Our pipette's volume counter needs a fixed axle for two carry pinions and the click spring beneath them. All three turn or rock on it.

Heights are from the underside of the handle's floor:
- floor: 0 to 2.3 mm, hole 1.45 mm
- click spring: 2.3 to 8.8 mm, bore 1.65 mm
- pinions: 8.8 to 20.8 mm, bores 1.65 mm
- deck: 26.2 to 28 mm, hole 1.45 mm

Floor and deck are polypropylene. On the deck, a round boss stands 1.2 mm from the axle's axis.

Turning the dial takes up to 17 N mm. If all of it reached one pinion from a ring of 8 mm pitch radius, the axle would see up to 17 / 8 / cos 20° = 2.3 N sideways. Ring and pinion teeth are each thinned by 0.1 mm, which gives 0.2 mm of backlash.

The axle goes in from above, by hand, after the spring and pinions. It must stay put through steam at 121 °C. We have no gluing line. Volume is 50,000 a year, one per pipette.

The axle spans 23.9 mm between floor and deck, with the pinions near the middle, so stiffness decides the material. At 1.5 mm in stainless steel, 2.3 N bends it about 0.01 mm (FL³/48EI), well inside the 0.2 mm backlash. A plastic pin of 3 GPa would bend about 0.9 mm. Stress is 2.3 × 23.9 / 4 / 0.33 = 42 MPa, which is low for 304, and this steel also stands the steam.

The 1.5 mm shank is a 0.05 mm press in both holes, yet leaves 0.15 mm of play in the moving parts' bores. Its foot narrows to 1 mm over 0.4 mm, to find each bore on the way down.

A 2.1 mm head lands on the deck and sets the depth. It clears the boss by 0.15 mm.

A headed pin suits cold heading from wire, with little waste at 50,000 a year. A short diamond knurl is then rolled under the head, to grip the deck against working upward. A plain shank would have only its 0.05 mm press there, which polypropylene eases in time, and sooner in steam. The knurl is 1.6 mm across its crests, so they would still bite 0.05 mm a side if the hole eased to the shank's 1.5 mm. Its length of 1.5 mm keeps it within the 1.8 mm deck. The program draws it as a plain band at the crests' diameter, with a note that calls for the knurl.

CAD program (FreeCAD, mm):

```python
"""Pinion pin."""

import FreeCAD as App
import Part
from FreeCAD import Vector

STOP_Z = 55.5
DECK_Z = 83.5
PIN_D = 1.5
KNURL_D, KNURL_L = 1.6, 1.5  # diamond knurl under the head, drawn as a band at its crests' diameter


def pin_profile():
    r, length = PIN_D / 2, DECK_Z - STOP_Z
    return [(0, 0), (r - 0.25, 0), (r, 0.4), (r, length - KNURL_L), (KNURL_D / 2, length - KNURL_L), (KNURL_D / 2, length),
            (r + 0.3, length), (r + 0.3, length + 0.6), (0, length + 0.6)]


points = [Vector(x, 0, z) for x, z in pin_profile()]
profile = Part.Face(Part.makePolygon(points + points[:1]))
pin = profile.revolve(Vector(0, 0, 0), Vector(0, 0, 1), 360)

result = pin
Part.show(result)
```
